- Blank cover over the flushing outlet of a generator's oil bath. It is opened only when the bath is empty, and must otherwise stay tight for 25 years.
- It lies on the base ring, centred at radius 588 from the shaft's axis.
- Gasket: rubber, 72 outside, 30 bore, 1.7 thick when tightened.
- Base ring: 12 thick, with six M6 threads evenly spaced on a 60 circle round the outlet. The screws are M6 x 20, countersunk.
- Room: the drum's wall rises at radius 542, and the weld at its foot has legs of 8 on wall and ring. The base ring ends at radius 630, and nothing should overhang it.
- Oil pressure: 218 mm of head, about 2 kPa.
- Make 50 a year.

Two things pull against each other here. The screw heads, 13.5 across on a 60 circle, reach out to radius 36.75, so the top must be wider than the 72 gasket. At the bottom the drum's weld needs its room.

The cover is therefore 84 across on top, level with the base ring's rim, and is chamfered by 6 at 45° down to a 72 seat. The seat's edge stays 10 from the drum, past the weld's 8, and the slope clears the weld's face by 2.6.

It is 10 thick, so 4 of upright rim remains above the chamfer. Each M6 x 20 screw then reaches 20 − 10 − 1.7 = 8.3 into the 12 ring.

The oil pushes with only 0.002·π·15² = 1.4 N, so plain S235 serves. A slice of round bar is turned with its chamfer, then drilled and countersunk.

The part in FreeCAD (millimetres):

```python
"""Drain cover. The origin is the middle of its seat, 588 from the shaft's axis and 1.7 above the base ring; z points up."""

import FreeCAD as App
import Part
from FreeCAD import Vector

SINK = {4: (4.8, 9), 5: (5.5, 11.2), 6: (6.6, 13.5)}  # hole and countersink for ISO 10642
DRAIN_D = 84
DRAIN_T = 10
DRAIN_CIRCLE_R = 30
DRAIN_SCREWS = 6
DRAIN_SEAT_D = 72  # the cover is chamfered down to its gasket, which leaves a land of 10 for the drum's fillet of 8


def around(count, first=0):
    return [first + 360 * k / count for k in range(count)]


DRAIN_SCREW_AS = around(DRAIN_SCREWS, 180 / DRAIN_SCREWS)
DOWN = Vector(0, 0, -1)


def upright(angle, r=0, z=0, side=0):
    """A place with x pointing outward and z up."""
    turn = App.Rotation(Vector(0, 0, 1), angle)
    return App.Placement(turn.multVec(Vector(r, side, z)), turn)


def circle_of(angles, r, z=0):
    return [upright(a, r, z) for a in angles]


def countersink(d, depth, above=0):
    """The hole for a countersunk screw, going down from the face or above it."""
    radius = SINK[d][0] / 2
    counter_sink_radius = SINK[d][1] / 2 + above
    hole = Part.makeCylinder(radius, depth, Vector(0, 0, 0), DOWN)
    # at 90 degrees the countersink is as deep as the radius shrinks
    sink = Part.makeCone(counter_sink_radius, radius, counter_sink_radius - radius, Vector(0, 0, 0), DOWN)
    return hole.fuse(sink)


cover = Part.makeCylinder(DRAIN_D / 2, DRAIN_T)
bottom = [e for e in cover.Edges if e.BoundBox.ZMax < DRAIN_T / 2]
cover = cover.makeChamfer((DRAIN_D - DRAIN_SEAT_D) / 2, bottom)
screw = countersink(6, DRAIN_T)
for place in circle_of(DRAIN_SCREW_AS, DRAIN_CIRCLE_R, DRAIN_T):
    cover = cover.cut(screw.transformed(place.toMatrix()))

result = cover.removeSplitter()
Part.show(result)
```
